- Shields the three lower fuse jaws of a 690 V switch, next to the cover's hinge.
- Datum: x from midway between upper and lower jaws, z from the mounting plate. Poles at y 0 and ±57.
- Live jaws: x -41.5 to -67, up to z 60.4. Cables leave at x -114.
- Cover: turns 95 degrees about x -85, z 56. Its arms and forks move between y 82 and 88.8 each side; the forks are 11.3 mm in radius. Fully open, it rests at z 69 near x -114 with up to 2 kN, shared with the base's rim. Its barriers between the poles reach down to z 17; at z 66 they lie at y ±28.7 to ±31.8 and swing as far as x -63. Lips on its end, 24 mm wide at each pole, come down to z 66.7 when shut and to z 66.5 near x -99 when open.
- Fuse body: end face at x -39.2 when shut. Blades are 6 mm thick; at z 66 their tips swing as far as x -74.5.
- Base: sills at z 13, walls at y ±89.2 at the rim, leaning in to ±88.7 at the sills, catch openings at x -106, z 17. Keys on the walls at x 0, 8 mm wide, rise to z 16. Cheeks beside the forks, x -75 to -95 and y ±78 to ±81.6, rise to z 63.5. Walls between the poles, y ±26.3 to ±28.5, rise to z 62 from x -41.5 outward.
- Upper shroud: meets this one at x 0 and has the other half of the floor and of each partition.
- Clip: passes through the floor at x -21.5 and latches it to the base; 12 mm long, 21.6 mm across its barbs. It is lifted out before the shroud.
- Must come off for wiring.
- 20,000 a year.

Everything here moves about a pivot close by, and that shapes the hood. As a fuse swings up, its end face comes 1.1 mm nearer at z 66. The hood's face is at x -39.6, so its top edge is rounded at 5 mm to let the body past. The blade slots are 8 mm wide and run to x -75.5, 1 mm beyond the tips' path, then end in a ramp.

The sides step in to about y 81 as far as x -74, clear of the arms. From there the shroud is full width, with 1.2 mm ledges over the forks and room for them underneath. The outer end rises to z 69, level with the base's rim, and takes the open cover.

The skin is 1.8 mm, and 1.2 mm on the face toward the fuses, of glass-filled, flame-retardant PA6, moulded with its core rising from below. Snap tongues with 1 mm barbs and sloped backs hold it, yet let it be prised off once the cover is lifted off its pivots and the clip is out of the shroud's floor.

The model, in CadQuery:

```python
"""Lower shroud, drawn turned 180 degrees about z: x and y here are the brief's -x and -y."""

import cadquery as cq
from math import radians, tan

DRAFT, SHUT_OFF, PLAY = 0.5, 3.5, 0.2
PITCH = 57
POLES = (-PITCH, 0, PITCH)
WIDTH = 184
RIM = 69
LOWER_END = 114
INSIDE = 89.2
PARTITION_Y = 27.4
PARTITION = 2.2
PARTITION_TOP = 81
KEY = 8
SNAP_X, SNAP_WIDE, SNAP_Z, SNAP_ROOT, BARB = 106, 7, 17, 35, 0.8
SKIN, SEAM, SHROUD_Z, FLOOR, SHROUD_Y = 1.8, 0.4, 13, 15, 88.5
HOOD_X, HOOD_Y, HOOD_TOP, HOOD_R, HOOD_FACE = 39.6, 81, 66, 5, 1.2
DECK = 71
LEDGE, LEDGE_THICK, RAMP = (74, 99), 1.2, (99, 105)
LOWER_PARTITION = 67
FIN_SLOT_Y = 33
LOWER_SLOT = 75.5
BLADE_SLOT = 8
BLADE_SLOT_Z = 40
BLADE_SLOT_END = 79
MOUTH = 11.5
LEAD_IN = 1.4
HOOD_VENT_Y, HOOD_VENT_Z, SLIT = 16, 32, 3
BLANK_SLITS, BLANK_TOP, BLANK_THICK = (-18, -6, 6, 18), 47, 1
CLIP_X = 21.5
CLIP_LONG = 12
CLIP_WIDE = 26
CLIP_Y = 10


def both(y, about=(0,)):
    return [middle + side * y for middle in about for side in (-1, 1)]


def span(middle, length):
    return middle - length / 2, middle + length / 2


def lean(height, angle=DRAFT):
    return height * tan(radians(angle))


def pad(x, ys, wide, z, draft=DRAFT):
    """A drafted rectangular pad or pocket at each of ys, narrowing from z[0] to z[1]."""
    return (
        cq.Workplane("XY", origin=(0, 0, z[0]))
        .pushPoints([(sum(x) / 2, y) for y in ys])
        .rect(abs(x[1] - x[0]), wide)
        .extrude(z[1] - z[0], taper=draft)
    )


def across(points, ys, wide):
    """An outline in x and z, extruded across the poles at each of ys."""
    bars = cq.Workplane("XY")
    for y in ys:
        bars = bars.union(
            cq.Workplane("XZ", origin=(0, y + wide / 2, 0)).polyline(points).close().extrude(wide)
        )
    return bars


def along(points, x, long):
    """An outline in y and z and its mirror image, extruded lengthwise at x."""
    return (
        cq.Workplane("YZ", origin=(x - long / 2, 0, 0))
        .polyline(points)
        .close()
        .extrude(long)
        .mirror("XZ", union=True)
    )


def tapered(x, wide, z, angle=SHUT_OFF):
    """A trapezoid that is wide across at z[0] and grows toward z[1]."""
    far = wide / 2 + lean(abs(z[1] - z[0]), angle)
    return [(x - wide / 2, z[0]), (x + wide / 2, z[0]), (x + far, z[1]), (x - far, z[1])]


def lower_form(inset):
    """The lower shroud's hood; with an inset, the room under it."""
    front, end, top = HOOD_X + min(inset, HOOD_FACE), LOWER_END - inset, HOOD_TOP - inset
    ledge = LEDGE[1] + inset if inset else LEDGE[0]
    return (
        pad((front, end), [0], 2 * (SHROUD_Y - inset), (SHROUD_Z, RIM - inset))
        .cut(pad((0, ledge), both(HOOD_Y - inset + 9.5), 20, (RIM, SHROUD_Z)))
        .cut(across([(0, top), (RAMP[0], top), (RAMP[1], RIM - inset), (0, RIM + 5)], [0], 2 * (HOOD_Y - 4 + inset)))
        .cut(pad((0, LEDGE[0] - SKIN + inset), [0], WIDTH, (RIM, top)))
        .edges(cq.selectors.NearestToPointSelector((front, 0, top)))
        .fillet(HOOD_R - inset)
    )


def pivot_room():
    """Room for the forks under the lower shroud's ledges"""
    top = RIM - LEDGE_THICK
    flare = lean(top - SHROUD_Z, SHUT_OFF)
    room = along([(HOOD_Y - 2.2, top), (SHROUD_Y + 1, top), (SHROUD_Y + 1 + flare, SHROUD_Z), (HOOD_Y - 8, SHROUD_Z)], LEDGE[0], 80)
    return room.intersect(
        across([(LEDGE[0] - 0.5, top), (LEDGE[1] - 0.5, top), (LEDGE[1], SHROUD_Z), (LEDGE[0] - 0.5 - flare, SHROUD_Z)], [0], 2 * WIDTH)
    )


def shroud_slits(end, snap_x):
    """Slits round the snap tongues and the cable entries' strips, which are thinned to break off at a step"""
    slits = pad((end - 2 * SKIN, end - BLANK_THICK), POLES, 2 * BLANK_SLITS[-1], (SHROUD_Z, BLANK_TOP))
    for y in (pole + slit for pole in POLES for slit in BLANK_SLITS if pole + slit > 0):
        slits = slits.union(along(tapered(y, SLIT, (BLANK_TOP, SHROUD_Z), DRAFT), end, 8))
    for x in both(SNAP_WIDE / 2 + 0.9, [snap_x]):
        slits = slits.union(across(tapered(x, 1.2, (SNAP_ROOT, SHROUD_Z), DRAFT), both(SHROUD_Y), 6))
    return slits


def shroud(form, end, partition_end, slot_end, deck, snap_x):
    """The hood, half the floor, half of each partition and the snaps."""
    # The cover's barriers sink into slots beside the partitions
    part = form(0).cut(
        pad((HOOD_X - 2, slot_end), both((PARTITION_Y + FIN_SLOT_Y) / 2), FIN_SLOT_Y - PARTITION_Y, (DECK + 1, FLOOR))
    )
    partitions = pad((SEAM, slot_end + 1), both(PARTITION_Y), PARTITION, (FLOOR, PARTITION_TOP)).cut(
        across([(partition_end, deck), (partition_end - 0.2, PARTITION_TOP - 2), (partition_end - 2, PARTITION_TOP), (end, PARTITION_TOP), (end, deck)], [0], WIDTH)
    )
    part = (
        part.union(partitions)
        .union(pad((SEAM, HOOD_X + 1), [0], 2 * SHROUD_Y, (SHROUD_Z, FLOOR), draft=0))
        .cut(pad(span(0, KEY), both(INSIDE - 1), 5, (FLOOR, SHROUD_Z)))
        .cut(form(SKIN))
        .cut(shroud_slits(end, snap_x))
    )
    # The barbs' backs slope at 30 degrees, so that the shroud can be prised off for wiring
    tip = SHROUD_Y + PLAY + BARB
    part = part.union(
        along([(SHROUD_Y - 1, SHROUD_Z), (SHROUD_Y, SHROUD_Z), (tip, SNAP_Z - 1.2), (tip, SNAP_Z - 0.5), (tip - 2, SNAP_Z - 0.5 + lean(2, 30))], snap_x, SNAP_WIDE)
    )
    # The clip's hole, with slits for a screwdriver to lift it
    part = part.cut(pad(span(CLIP_X, CLIP_LONG + 2 * PLAY), [0], 2 * (CLIP_Y + 1), (FLOOR, SHROUD_Z)))
    for x in both(CLIP_LONG / 2 + PLAY - 0.75, [CLIP_X]):
        part = part.cut(pad(span(x, 1.5), [0], CLIP_WIDE + 11, (FLOOR, SHROUD_Z)))
    return part


def lower_openings():
    """Chamfered slots for the blades that end in a ramp, vents beside them, and a slot in each ledge."""
    return (
        pad((HOOD_X - 2, LOWER_SLOT), POLES, BLADE_SLOT, (RIM, BLADE_SLOT_Z))
        .union(across([(LOWER_SLOT - 1, HOOD_TOP - LEAD_IN), (BLADE_SLOT_END, HOOD_TOP), (LOWER_SLOT - 1, HOOD_TOP)], POLES, BLADE_SLOT - PLAY))
        .union(pad((HOOD_X - 12, LOWER_SLOT - 0.5), POLES, MOUTH + 3.5, (HOOD_TOP + 1, HOOD_TOP - 1), draft=60))
        .union(pad((HOOD_X - 2, HOOD_X + 2.8), both(HOOD_VENT_Y, POLES), SLIT + 0.6, (RIM, HOOD_VENT_Z)))
        .union(pad((LEDGE[1] - 4, LEDGE[1] - 1), both(HOOD_Y + 2.5), 6, (RIM + 1, RIM - SKIN - 0.5)))
    )


result = (
    shroud(lower_form, LOWER_END, LOWER_PARTITION, LOWER_SLOT, HOOD_TOP, SNAP_X)
    .cut(pivot_room())
    .cut(lower_openings())
)
```
